The deck closes the hull of a robotic lawn mower and carries its controls, in sun and rain; 40,000 are needed a year. From the dial's axis at the tub's rim, x forward, the tub's 3.5 mm wall runs from x = -202 to 261 and y = ±112. Pins of 5 mm stand 7 mm above the rim at (0, ±121) and (270, 0), and the two mouldings may differ by 0.5 per cent. A 16 mm dial shaft passes at the origin under a 91 mm dial, and a 7.9 mm stop stem slides at x = -89, pressed with 15 N up to 40 mm off its axis. An 82 x 82 x 2 mm keypad lies at x = 126, 59 mm up, tilted 3° down to the front, with its display board's upper face at 47.2 mm; the stop switches' board has its upper face at 36.1 mm. Two sealed M12 sockets sit in each side wall, at x = -4 and 21, 20 mm up. Fifteen 3.9 mm screws press the deck's flange on the tub's gasket, eight of them through the tub's flange into the bumper skirt. Two more rise through the deck's tail into the hood, at (-210, ±60), where it rests 17 mm up. Four traps on the roof keep the hood's 1.6 mm leads off the wheels, and a 12 mm vent membrane lies over the buzzer at (-132, -70).

Sun and rain call for ASA. At this volume one injection moulding with 3.5 mm walls holds all the controls; side slides form the socket holes, each with a flat against turning. The right one also forms the drain of the dial's well, and a third slide at the rear that of the stop cap's.

The pins enter slots 5.2 mm wide and 8 mm long that point at the dial's axis. At the front pin 0.5 per cent is 1.35 mm, and the slot gives 1.5 mm each way. The deck therefore stays centred on the dial shaft. Its lip stands 1.5 mm inside the tub's wall for the same reason.

The stop stem gets a bush seat at each end of a long sleeve. The flanged bushes guide it over 43.5 mm, more than the 40 mm offset of a push.

Water in the dial's well leaves through a 15 x 5 mm channel on the right, and on level ground a 3 mm collar keeps it from the shaft. The stop cap's well drains to the rear through 6 x 2.5 mm. Where the lawn falls more than about 2° to the left or 3° forward, water stands over the collar or over the boss round the stop stem. There the O-rings must keep it out: 16 x 2 mm in the collar, and 8 x 1.2 mm under the stem's upper bush.

The model, in CadQuery:

```python
"""Deck. x forward, y left, z up; the origin lies 94 mm behind the dial's axis and 148 mm under the tub's rim."""

import math
import cadquery as cq


def tan(degrees):
    return math.tan(math.radians(degrees))


def both_sides(half):
    """A symmetric outline from its left half."""
    return [*half, *[(x, -y, *rest) for x, y, *rest in reversed(half)]]


def oblong(length, width, r=0, at=(0, 0)):
    return [(at[0] + sx * length / 2, at[1] + sy * width / 2, r) for sx, sy in ((-1, -1), (1, -1), (1, 1), (-1, 1))]


WALL = 3.5  # all large mouldings
BIG = dict(d=3.9, pilot=3.1, clear=4.4, boss=8)
SMALL = dict(d=2.9, pilot=2.3, clear=3.3, boss=6.5)
DIAL_X, STOP_X = 94, 5
HOOD_TAIL_SCREWS = [(-116, 60), (-116, -60)]
TAIL_Z = 165
CONSOLE = [(-44, 0, 216, -35, 0, 221), (-43, 20, 216, -35, 16, 221), (-38, 35, 216, -31, 27, 221), (-28, 46, 215, -22, 37, 221), (-12, 57, 214, -6, 47, 221),
           (8, 66, 212, 12, 53, 221), (32, 70, 209, 34, 55, 221), (70, 70, 208, 70, 55, 221), (120, 69, 206, 120, 54, 221), (180, 66, 195, 180, 52, 218),
           (233, 61, 188, 225, 49, 212), (266, 57, 184, 250, 46, 209), (286, 51, 182, 262, 40, 207), (297, 39, 181, 267, 30, 206), (301, 20, 181, 268, 15, 205),
           (301, 0, 181, 268, 0, 205)]
CONSOLE_Z, CONSOLE_BREAK, CONSOLE_FALL = 221, 154, 0.13  # flat to the break, then falling
TUB = [(-108, 112, 20), (309, 112, 30), (355, 66, 30)]  # the wall at the rim (x, y, corner radius)
RIM_Z, FLANGE = 148, 15.5  # the sealed joint
RIM_TAIL = [(-117, 0), *[(x, s * y) for x, y in ((-115, 101), (-60, 121), (60, 121)) for s in (1, -1)]]
RIM_NOSE = [(x, s * y) for x, y in ((140, 121), (220, 121), (300, 121), (364, 40)) for s in (1, -1)]  # these hold the skirt too
ROOF = [(-130, 188), (100, 188), (310, 166.5), (370, 155)]
RIM_SLOT = (4.8, 6.8)  # the rim screws' slots let tub and deck differ by 0.5 %
RIM_PINS, RIM_PIN_D = [(DIAL_X, 121), (DIAL_X, -121), (364, 0)], 5  # in three slots, they centre the deck on the dial
VENT, VENT_Z = (-38, -70), 191  # over the buzzer, on a collar above the water on the roof
PORTS = {"left pod": (90, 1, "A"), "right pod": (90, -1, "A"), "rain": (115, 1, "B"), "charge": (115, -1, "B")}
PORT_Z = 168
PORT_D = 12
PORT_FLAT = 5.5
TRAPS = {"left pod": (136, 99, 185.5, -42), "right pod": (136, -99, 185.5, 42), "rain front": (115, 98, 188.5, -90), "rain rear": (-40, 82, 188.5, 180)}
TRAP, TRAP_H, TRAP_SLOT, TRAP_LEAD_IN = (6, 5.6), 5, 1.35, 0.6  # the slot pinches the leads that a finger presses in
DOME_IN, DOME_DRAFT = WALL + 1.5, 3  # the deck's wall and lip stand this far inside the tub's outer face
KEYPAD = [(-41, 29, 3), (-29, 41, 3), (41, 40, 17)]  # about its own centre (x, y, corner radius)
KEYPAD_X, KEYPAD_Z, KEYPAD_TILT, KEYPAD_T = 220, 207, 3, 2
KEYS_X = -18
KEY_STRIP = (15, 62)
WINDOW_X = 13
WINDOW = (31, 62)
WELL_R, WELL_Z, DRAIN = 48, 214, (15, 5)
STOP_CAP = [(-26, 22, 6), (10, 40, 8), (25, 38, 8)]  # at the console's face, about the stem (x, y, corner radius)
STOP_HEM = 216
STOP_TRAVEL = 3
STOP_STEM = 7.9
STOP_DRAIN = (6, 2.5)
STOP_SLEEVE = (174.5, 216)  # a bush in each end: the stem is guided over 43.5, more than the cap reaches to either side
SLEEVE_Z = 203  # lower end of the dial's sleeve
BUSH_SEAT = 9.92
BUSH_L = 9
CAM_SHAFT = 16
STOP_FLOOR = STOP_HEM - STOP_TRAVEL
BOARD_T = 1.6
DISPLAY_BOARD = dict(z=193.6, outline=oblong(78, 80, 3, (219, 0)), holes=[(x, y) for x in (186, 252) for y in (34, -34)])
STOP_BOARD = dict(z=182.5, outline=oblong(42, 60, 3, (STOP_X - 6, 0)), holes=[(STOP_X, 24), (STOP_X, -24)], windows=[((STOP_X, 0), 17.5)])


def group(solids):
    """Several solids on one workplane."""
    return cq.Workplane("XY").newObject(list(solids))


def peg(at, z0, z1, d0, d1=None):
    """A cylinder or cone along z, d0 across at z0 and d1 at z1."""
    base, way = cq.Vector(at[0], at[1], z0), cq.Vector(0, 0, 1 if z1 > z0 else -1)
    if d1 in (None, d0):
        return cq.Solid.makeCylinder(d0 / 2, abs(z1 - z0), base, way)
    return cq.Solid.makeCone(d0 / 2, d1 / 2, abs(z1 - z0), base, way)


def boss(at, tip, root, d, draft=0.7):
    """A boss, d across at its tip, that widens toward its root."""
    return peg(at, tip, root, d, d + 2 * abs(root - tip) * tan(draft))


def pilot(at, mouth, floor, screw):
    """A deep cored hole for a thread-forming screw: it has its size 10 mm in, and half a degree of draft."""
    way, slope = math.copysign(1, floor - mouth), 2 * tan(0.55)
    return peg(at, mouth - way, floor, screw["pilot"] + 11 * slope, screw["pilot"] - (abs(floor - mouth) - 10) * slope)


def brick(x0, x1, y0, y1, z0, z1):
    return cq.Solid.makeBox(abs(x1 - x0), abs(y1 - y0), abs(z1 - z0), cq.Vector(min(x0, x1), min(y0, y1), min(z0, z1)))


def grown(corners, grow):
    """The corners (x, y, radius) of an outline, moved outward."""
    points = [cq.Vector(c[0], c[1]) for c in corners]
    turn = math.copysign(1, sum(a.cross(b).z for a, b in zip(points, points[1:] + points[:1])))
    moved = []
    for k, p in enumerate(points):
        u, v = (p - points[k - 1]).normalized(), (points[(k + 1) % len(points)] - p).normalized()
        p = p + cq.Vector(u.y + v.y, -u.x - v.x) * (turn * grow / (1 + u.dot(v)))
        r = corners[k][2] if len(corners[k]) > 2 else 0
        moved.append((p.x, p.y, r and max(r + grow * math.copysign(1, u.cross(v).z * turn), 0.4)))
    return moved


def rounded(corners, grow=0, plane="XY", origin=(0, 0, 0)):
    """The wire through corners (x, y, radius) on a workplane, grown outward."""
    points = [cq.Vector(c[0], c[1]) for c in corners]
    bends = []
    for k, (x, y, r) in enumerate(grown(corners, grow)):
        p, u, v = cq.Vector(x, y), (points[k] - points[k - 1]).normalized(), (points[(k + 1) % len(points)] - points[k]).normalized()
        half = math.acos(max(-1, min(1, u.dot(v)))) / 2
        back = r * math.tan(half)
        bends.append((p - u * back, p + (v - u).normalized() * (r / math.cos(half) - r), p + v * back) if r else (p, p, p))
    here = bends[0][0]
    outline = cq.Workplane(plane, origin=origin).moveTo(here.x, here.y)
    for a, mid, b in bends:
        if (a - here).Length > 1e-6:
            outline = outline.lineTo(a.x, a.y)
        if (b - a).Length > 1e-6:
            outline = outline.threePointArc((mid.x, mid.y), (b.x, b.y))
        here = b
    return outline.close()


def stack(corners, *levels):
    """A solid through one outline at several levels (z, how far it has grown there)."""
    return cq.Solid.makeLoft([rounded(corners, grow, origin=(0, 0, z)).val() for z, grow in levels], True)


def drafted(corners, z0, z1, draft=1, grow=0):
    """An outline drawn from z0 to z1; a positive draft narrows it on the way."""
    return stack(corners, (z0, grow), (z1, grow - abs(z1 - z0) * tan(draft)))


def across(profile, y0, y1):
    """A side profile (x, z, radius) drawn from y0 to y1."""
    return rounded(profile, plane="XZ", origin=(0, y1, 0)).extrude(y1 - y0)


def half_curve(points, side):
    """One half of a smooth symmetric outline, from its control points."""
    p = [cq.Vector(q.x, side * q.y, q.z) for q in points]
    first, last = (p[0] * 2 + p[1]) * (1 / 3), (p[-1] * 2 + p[-2]) * (1 / 3)
    through = [(a + b * 4 + c) * (1 / 6) for a, b, c in zip(p, p[1:], p[2:])]
    return cq.Edge.makeSpline(
        [cq.Vector(first.x, 0, first.z), *through, cq.Vector(last.x, 0, last.z)],
        tangents=[cq.Vector(0, 3 * first.y, 0), cq.Vector(0, -3 * last.y, 0)],
        parameters=[float(k) for k in range(len(p))],
        scale=False,
    )


def skin(*rings):
    """A solid lofted through symmetric outlines, of which the first and the last are flat."""
    faces = [cq.Face.makeRuledSurface(half_curve(a, side), half_curve(b, side)) for a, b in zip(rings, rings[1:]) for side in (1, -1)]
    faces += [cq.Face.makeFromWires(cq.Wire.assembleEdges([half_curve(r, 1), half_curve(r, -1)])) for r in (rings[0], rings[-1])]
    return cq.Solid.makeSolid(cq.Shell.makeShell(faces))


def heading(ring, k):
    """The direction of an outline at its control point k."""
    if k in (0, len(ring) - 1):
        return cq.Vector(0, 1 if k == 0 else -1, 0)
    return ((ring[k] - ring[k - 1]).normalized() + (ring[k + 1] - ring[k]).normalized()).normalized()


def widened(ring, by, z):
    """An outline grown in plan by a length (or by a function of each point), and laid flat at z."""
    plan = [cq.Vector(p.x, p.y) for p in ring]
    out = [cq.Vector(0, 0, 1).cross(heading(plan, k)) for k in range(len(ring))]
    return [cq.Vector(p.x, p.y, z) + n * (by(p) if callable(by) else by) for p, n in zip(ring, out)]


def carried(ring, z, draft):
    """An outline carried to the level z on a wall that leans in as it rises."""
    return widened(ring, lambda p: (p.z - z) * tan(draft), z)


def sunk(rings, wall):
    """The outlines of a rising skin, moved a wall's thickness into its solid."""
    out = []
    for i, ring in enumerate(rings):
        out.append([])
        for k, p in enumerate(ring):
            ways = [b[k] - a[k] for a, b in zip(rings[max(i - 1, 0):], rings[max(i - 1, 0) + 1:i + 2])]
            normals = [w.cross(heading(ring, k)).normalized() for w in ways]
            m, n = normals[0], normals[-1]
            out[-1].append(p - (m + n) * (wall / (1 + m.dot(n))))
    return out


def beyond(a, b, share):
    """The outline that lies past b, seen from a."""
    return [q + (q - p) * share for p, q in zip(a, b)]


def rim_slot(at, width, length, top, bottom):
    """A slot that points at the dial's axis, about which tub and deck shrink and swell."""
    turn = math.degrees(math.atan2(at[1], at[0] - DIAL_X))
    return drafted(oblong(length, width, width / 2), bottom, top, -0.6).moved(cq.Location((at[0], at[1], 0), (0, 0, 1), turn))


def dome(wall=0):
    body = drafted(both_sides(TUB), RIM_Z - 2 * wall, 200, DOME_DRAFT, -DOME_IN - wall + 2 * wall * tan(DOME_DRAFT))
    roof = [(ROOF[0][0], 120), *[(x, z - wall, r) for (x, z), r in zip(ROOF, (0, 200, 100, 0))], (ROOF[-1][0], 120)]
    return cq.Workplane(obj=body).intersect(across(roof, -140, 140))


def console(wall=0):
    foot, top = [cq.Vector(*r[:3]) for r in CONSOLE], [cq.Vector(*r[3:]) for r in CONSOLE]
    base, foot, top = sunk([carried(foot, 160, 1), foot, beyond(foot, top, 0.3)], wall)
    level, end = CONSOLE_Z - wall, 320
    body = skin(widened(base, 0, 160 - wall), foot, top, widened(top, -2, 240))
    side = [(-80, 140), (-80, level), (CONSOLE_BREAK, level), (end, level - (end - CONSOLE_BREAK) * CONSOLE_FALL), (end, 140)]
    return cq.Workplane(obj=body).intersect(across(side, -100, 100))


KEYPAD_PLACE = cq.Location((KEYPAD_X, 0, KEYPAD_Z), (0, 1, 0), KEYPAD_TILT)


def keypad_recess(wall=0):
    mouth = [(-62, 32, 3), (-42, 46, 3), (43, 43, 17)]
    levels = [(KEYPAD, -wall, 0.2 + 0.6 * wall), (KEYPAD, KEYPAD_T - wall, 0.4 + 0.7 * wall), (mouth, 14 - wall, 0.4 + 0.7 * wall), (mouth, 20, 2 + 0.7 * wall)]
    return cq.Solid.makeLoft([rounded(both_sides(half), grow, origin=(0, 0, z)).val() for half, z, grow in levels], True).moved(KEYPAD_PLACE)


def stop_outline():
    return [(x + STOP_X, y, r) for x, y, r in both_sides(STOP_CAP)]


def drain(reach=80):
    """The channel that lets rain out of the dial's well, on the right."""
    return brick(DIAL_X + 3 - DRAIN[0] / 2, DIAL_X + 3 + DRAIN[0] / 2, 6 - WELL_R, -reach, WELL_Z, WELL_Z + DRAIN[1])


def stop_drain(reach=60):
    """The channel that lets rain out of the stop cap's well, backward onto the roof."""
    return brick(STOP_X + STOP_CAP[0][0] + 2, STOP_X - reach, -STOP_DRAIN[0] / 2, STOP_DRAIN[0] / 2, STOP_FLOOR, STOP_FLOOR + STOP_DRAIN[1])


def port_holes(side, reach=115):
    """The sockets' holes in one wall, each with a flat against turning."""
    hole = cq.Solid.makeCylinder((PORT_D + 0.4) / 2, reach - 100, cq.Vector(0, side * 100, PORT_Z - 0.1), cq.Vector(0, side, 0))
    hole = hole.cut(brick(PORT_FLAT + 0.15, 10, -reach, reach, 0, 2 * PORT_Z))
    return [hole.moved(cq.Location((x, 0, 0))) for x, s, _ in PORTS.values() if s == side]


def trap_at(name):
    """On the floor of the slot; x runs along the lead."""
    x, y, z, turn = TRAPS[name]
    return cq.Location((x, y, z), (0, 0, 1), turn)


def lead_trap():
    """Two jaws on one foot, with a lead-in between them."""
    draft = TRAP_H * tan(0.6)
    slot = stack(oblong(2 * TRAP[0], TRAP_SLOT), (0, 0), (TRAP_H - 1, draft), (TRAP_H, draft + TRAP_LEAD_IN))
    return drafted(oblong(*TRAP), -3, TRAP_H, 1).cut(slot)


def deck_bosses():
    """Bosses (place, lower end, root) for the display board and the stop board."""
    under_keypad = [(at, DISPLAY_BOARD["z"] + BOARD_T, KEYPAD_Z - (at[0] - KEYPAD_X) * tan(KEYPAD_TILT) - 1.5) for at in DISPLAY_BOARD["holes"]]
    return under_keypad + [(at, STOP_BOARD["z"] + BOARD_T, STOP_FLOOR - 2) for at in STOP_BOARD["holes"]]


def stop_gland():
    """The shelf for the stem's O-ring, which the upper bush keeps in."""
    return STOP_SLEEVE[1] - BUSH_L - 1.8


def dial_well():
    """The dial's well and the bore of its sleeve, with a collar left standing between them."""
    return (
        cq.Workplane("XZ", origin=(DIAL_X, 0, 0))
        .polyline([(CAM_SHAFT / 2 + 3.7, WELL_Z), (WELL_R - 0.3, WELL_Z), (WELL_R, CONSOLE_Z - 1.2), (WELL_R + 2.4, CONSOLE_Z + 1.2), (0, CONSOLE_Z + 1.2), (0, SLEEVE_Z - 1),
                   (CAM_SHAFT / 2 + 0.25, SLEEVE_Z - 1), (CAM_SHAFT / 2 + 0.37, WELL_Z + 0.4), (CAM_SHAFT / 2 + 1.58, WELL_Z + 0.4), (CAM_SHAFT / 2 + 1.6, WELL_Z + 3), (CAM_SHAFT / 2 + 3.6, WELL_Z + 3)])
        .close()
        .revolve(360, (0, 0, 0), (0, 1, 0))
    )


def deck_outside():
    high = STOP_SLEEVE[1]
    deck = (
        cq.Workplane(obj=drafted(both_sides(TUB), RIM_Z, RIM_Z + WALL, 1, FLANGE))
        .union(drafted(both_sides(TUB), RIM_Z, RIM_Z - 8, 0, -1))  # stock for the lip
        .union(dome())
        .union(group(boss(at, TAIL_Z, RIM_Z + 1, 14, 1) for at in HOOD_TAIL_SCREWS))
        .union(console())
        .union(boss(VENT, VENT_Z, ROOF[0][1] - 1, 14, 5))
        .union(group(lead_trap().moved(trap_at(name)) for name in TRAPS))
        .cut(dial_well())
        .cut(drafted(stop_outline(), STOP_FLOOR, CONSOLE_Z + 1, -1, 0.8))
        .union(boss((STOP_X, 0), high, STOP_FLOOR - 1, 16.5, 3))  # it centres the spring, and on level ground stands above the water in the well
        .cut(peg((STOP_X, 0), stop_gland(), high + 1, BUSH_SEAT))
        .cut(keypad_recess())
    )
    for x, (length, width) in ((KEYS_X, (KEY_STRIP[0] - 5, KEY_STRIP[1] - 5)), (WINDOW_X, (WINDOW[0] - 5, WINDOW[1] - 5))):
        deck = deck.cut(drafted(oblong(length, width, 2, (KEYPAD_X + x, 0)), KEYPAD_Z - 8, KEYPAD_Z + 3, -1))
    return (
        deck.cut(brick(DIAL_X + WELL_R + 3, CONSOLE_BREAK - 1, -0.5, 0.5, CONSOLE_Z - 0.5, CONSOLE_Z + 1))  # the dial's index
        .cut(group(rim_slot(at, *RIM_SLOT, RIM_Z + 4, RIM_Z - 1) for at in RIM_TAIL + RIM_NOSE))
        .cut(group(rim_slot(at, RIM_PIN_D + 0.2, 8, RIM_Z + 4, RIM_Z - 1) for at in RIM_PINS))
        .cut(group(peg(at, TAIL_Z - 4, TAIL_Z + 1, BIG["clear"]) for at in HOOD_TAIL_SCREWS))
        .cut(boss(VENT, ROOF[0][1] - 4, VENT_Z + 1, 7))
    )


def deck_inside():
    low = STOP_SLEEVE[0]
    return (
        cq.Workplane(obj=brick(-170, 420, -170, 170, 110, RIM_Z))
        .cut(drafted(both_sides(TUB), RIM_Z, RIM_Z - 4, 5, -DOME_IN))  # the lip inside the tub's wall; the tub's pins enter their slots before it
        .union(dome(WALL))
        .union(group(boss(at, TAIL_Z - WALL, RIM_Z - 1, 8.6, 1) for at in HOOD_TAIL_SCREWS))
        .union(console(WALL))
        .cut(peg((DIAL_X, 0), WELL_Z - WALL, CONSOLE_Z + 2, 2 * (WELL_R + 2.3), 2 * (WELL_R + 3)))
        .cut(drafted(oblong(DRAIN[0] + 5, 30, at=(DIAL_X + 3, -WELL_R - 7)), WELL_Z - 2.5, CONSOLE_Z, -1))
        .cut(drafted(oblong(26, STOP_DRAIN[0] + 4, at=(STOP_X + STOP_CAP[0][0] - 13, 0)), STOP_FLOOR - 2, CONSOLE_Z, -1))
        .cut(drafted(stop_outline(), STOP_FLOOR - WALL, CONSOLE_Z + 2, -1, 3.4))
        .cut(boss((DIAL_X, 0), SLEEVE_Z, WELL_Z - 1, CAM_SHAFT + 6, 1))
        .cut(boss((STOP_X, 0), low, STOP_FLOOR - 1, 14.5, 0.6))
        .union(peg((STOP_X, 0), low - 1, low + BUSH_L + 0.5, BUSH_SEAT))
        .union(boss((STOP_X, 0), stop_gland(), low, STOP_STEM + 0.5))
        .cut(keypad_recess(WALL))
        .cut(group(boss(at, end, root + 0.5, SMALL["boss"]) for at, end, root in deck_bosses()))
        .union(group(pilot(at, end, root, SMALL) for at, end, root in deck_bosses()))
    )


result = (
    deck_outside()
    .cut(deck_inside())
    .cut(group([drain(), stop_drain(), *port_holes(1), *port_holes(-1)]))
)
```
